Deep in a pipette's barrel, an O-ring of 0.8 mm cord seals a sliding steel tube, 1.6 mm across, and this part keeps the ring in its gland while carrying the spring that returns the tube. From the gland's floor, the gland is 2.95 mm across for 1 mm, then flares by 0.5 mm in radius per mm to 3.55 mm at 1.6 mm, above which the barrel widens slowly; the spring, 3.3 mm outside with 0.4 mm wire, needs 15 mm of length below a head that rests 18 mm up. The spring presses with 4 N at rest and 6 N when the tube is 3.5 mm down; the part is dropped 77 mm down the barrel, out of sight, goes through steam at 121 °C, and is needed 40,000 times a year.

Nobody can see which way up this ring lands, so both ends are alike. Each is a flat face 2.95 mm across with a cone behind it, at the same slope as the gland's flare. Whichever end is down centres itself there and closes the gland at exactly 1 mm, room enough for the 0.8 mm cord.

Dropped loose, though, the ring may land on neither end. It measures only 3.57 mm from corner to corner, and the barrel is 4 to 5 mm wide for most of the way, so the ring can turn on edge and leave the gland open. So it slides down a straight 1.3 mm pin that stands in the barrel, through the O-ring, and reaches out at the top: on that pin it tilts 12° at most. A hollow rod over the pin, 3 mm outside and 2 mm inside, pushes the ring home and holds it down while the pin is drawn out to make way for the steel tube. Pin and rod are assembly tools and no part of the model.

The height is 18 − 15 − 1 = 2 mm, which gives the spring its length. The spring's wire runs on a 2.9 mm circle, just inside the edge of the upper face. The bore of 1.75 mm leaves 0.075 mm a side round the tube: free to slide, yet too narrow for the O-ring to follow the tube upward. The outside is 3.4 mm, 0.075 mm a side less than the barrel's foot.

PEEK holds its shape under a constant spring load in steam. The part is injection moulded, with the gate on a small flat at the side, away from both seal faces and the barrel wall.

The model, in build123d:

```python
"""Seal support. Either end seats in the flare above the gland. It goes down on a 1.3 mm assembly pin, or it could turn on edge. z = 0 is the lower face, 1 mm above the gland's floor."""

from build123d import *

GLAND_D = 2.95
CYLINDER_D = 1.6
SEAL_SUPPORT_D, SEAL_SUPPORT_LENGTH = 3.4, 2
FUNNEL_SLOPE = 0.5
GAP = 0.2


def turned(*corners):
    """A solid of revolution about z through corners (r, z) or (r, z, fillet)."""
    with BuildPart() as solid:
        with BuildSketch(Plane.XZ) as profile:
            Polygon(*[c[:2] for c in corners], align=None)
            for r, z, radius in (c for c in corners if len(c) == 3):
                fillet(profile.vertices().sort_by_distance((r, z, 0))[0], radius)
        revolve(axis=Axis.Z)
    return solid.part


inside, outside, end, top = CYLINDER_D / 2 + 0.075, SEAL_SUPPORT_D / 2, GLAND_D / 2, SEAL_SUPPORT_LENGTH
nose = (outside - end) / FUNNEL_SLOPE
with BuildPart() as support:
    add(turned((inside, 0), (end, 0), (outside, nose), (outside, top - nose), (end, top), (inside, top)))
    split(bisect_by=Plane.YZ.offset(outside - GAP), keep=Keep.BOTTOM)  # flat for the gate

result = support.part
```
